In a servo's gear train, this piece takes the motor's motion at 5:1 and passes it on at 4.5:1. It turns freely on a fixed steel pin, 0.9 mm in diameter, greased, at up to 3,800 rpm at 4.8 V. A stall puts 6 mN m through it.

Heights are from the thrust face round the pin, in mm; all teeth have a 25° pressure angle.

- Motor pinion: 5.2 away, 9 teeth, module 0.195, shift 0.3, addendum 0.9 modules, from -0.35 to 1.65.
- Driven wheel: 5.3 away on the other side, 36 teeth, module 0.24, shift -0.4, addendum 1.15 modules, from 1.10 to 2.60.
- Another gear on the same pin begins at 2.90.
- The housing floor is at -0.15, and its wall at radius 4.67.

Yearly need: 300,000.

Two ratios on one axle call for a wheel and pinion in one piece. The ratios fix 45 and 8 teeth. Shifts of -0.65 and +0.5 suit the given centres, and the second makes the pinion's teeth thicker.

A stall puts 6 / 0.96 = 6.3 N on a pinion tooth. I estimate about 40 MPa at its root, just under the 45 MPa at which moist plain nylon yields, so PA6 serves with little in hand. It is injection moulded.

The wheel is 0.8 mm thick and ends 0.25 mm below the driven wheel. Its radius of 4.47 mm leaves 0.2 mm to the wall. The pinion reaches up to 0.05 mm below the next gear, so the gears on the pin locate one another without spacers. The bore is 0.93 mm, for 0.03 mm of play, and leaves a rim of 0.27 mm under the teeth. The gate sits in a well 0.3 mm deep under the wheel, where its stub can't reach the floor.

The model, in build123d:

```python
"""First gear. z = 0 is the wheel's underside, 0.05 mm above the thrust face; GEAR_1_Z and GEAR_3_Z are heights above the underside of the servo's case."""

from math import acos, cos, degrees, pi, radians, sin, tan
from build123d import *

PRESSURE_ANGLE, BACKLASH, TOOTH_BEVEL = 25, 0.04, 0.15
FIRST_WHEEL = (0.195, 45, -0.65, 1.05, 0.85)
SECOND_PINION = (0.24, 8, 0.5, 0.8, 1.05)
GEAR_1_Z, GEAR_1_WHEEL = 16.2, 0.8
GEAR_3_Z = 19.05
END_PLAY = 0.05
RUN_PLAY = 0.03
PIN_D = 0.9
WELL_D = 1.4
WELL_DEPTH = 0.3
WELL_R = 2.2
ON_BASE = (Align.CENTER, Align.CENTER, Align.MIN)


def level(z):
    return Plane.XY.offset(z)


def polar(radius, angle):
    return radius * cos(radians(angle)), radius * sin(radians(angle))


def tip_radius(teeth):
    module, count, shift, addendum, _ = teeth
    return module * (count / 2 + shift + addendum)


def spur(z, teeth, first=180):
    """Involute teeth, radial below the base circle, with roots that are tangent to both flanks; a tooth stands at the angle first."""
    module, count, shift, _, depth = teeth
    alpha, pitch_r, pitch = radians(PRESSURE_ANGLE), module * count / 2, 360 / count
    base_r, foot_r, tip_r = pitch_r * cos(alpha), pitch_r + module * (shift - depth), tip_radius(teeth)
    thickness = module * (pi / 2 + 2 * shift * tan(alpha)) - BACKLASH / 2
    start_r = max(base_r, foot_r)
    radii = [start_r + (tip_r - start_r) * (k / 5) ** 1.5 for k in range(6)]
    half = [degrees(thickness / (2 * pitch_r) + tan(alpha) - alpha - tan(acos(base_r / r)) + acos(base_r / r)) for r in radii]
    gap = radians(pitch / 2 - half[0])
    slope = gap + acos(base_r / start_r)
    root_r = foot_r * (cos(gap) - sin(gap) * (1 - sin(slope)) / cos(slope))
    with BuildSketch(level(z)) as outline:
        with BuildLine():
            for at in (first + k * pitch for k in range(count)):
                for side in (-1, 1):
                    Spline([polar(r, at + side * a) for r, a in zip(radii, half)])
                    if foot_r < base_r:
                        Line(polar(foot_r, at + side * half[0]), polar(base_r, at + side * half[0]))
                ThreePointArc(polar(tip_r, at - half[-1]), polar(tip_r, at), polar(tip_r, at + half[-1]))
                ThreePointArc(polar(foot_r, at + half[0]), polar(root_r, at + pitch / 2), polar(foot_r, at + pitch - half[0]))
        make_face()
    return outline.sketch


def bevelled_end(radius, z, size):
    """The corner that a lead-in takes off teeth that end at height z."""
    with BuildSketch(Plane.XZ) as corner:
        Polygon((radius - 2 * size, z + size), (radius + size, z - 2 * size), (radius + size, z + size), align=None)
    return corner.sketch


def gate_well(radius):
    """What is sunk into a wheel's underside round the gate."""
    with BuildPart() as well, Locations((radius, 0)):
        Cone(WELL_D / 2, WELL_D / 2 - 0.1, WELL_DEPTH, align=ON_BASE)
    return well.part


wheel = FIRST_WHEEL
wheel_face = GEAR_1_WHEEL
pinion = SECOND_PINION
height = GEAR_3_Z - END_PLAY - GEAR_1_Z
axle = PIN_D
well_r = WELL_R
first = 180 / SECOND_PINION[1]

with BuildPart() as gear:
    extrude(spur(0, wheel), amount=wheel_face)
    extrude(spur(wheel_face, pinion, first), amount=height - wheel_face)
    with Locations(Plane(origin=(0, 0, 0), z_dir=(0, 0, -1))):
        CounterSinkHole((axle + RUN_PLAY) / 2, axle / 2 + 0.1, height, 90)
    revolve(bevelled_end(tip_radius(pinion), height, TOOTH_BEVEL), Axis.Z, mode=Mode.SUBTRACT)
    add(gate_well(well_r), mode=Mode.SUBTRACT)

result = gear.part
```
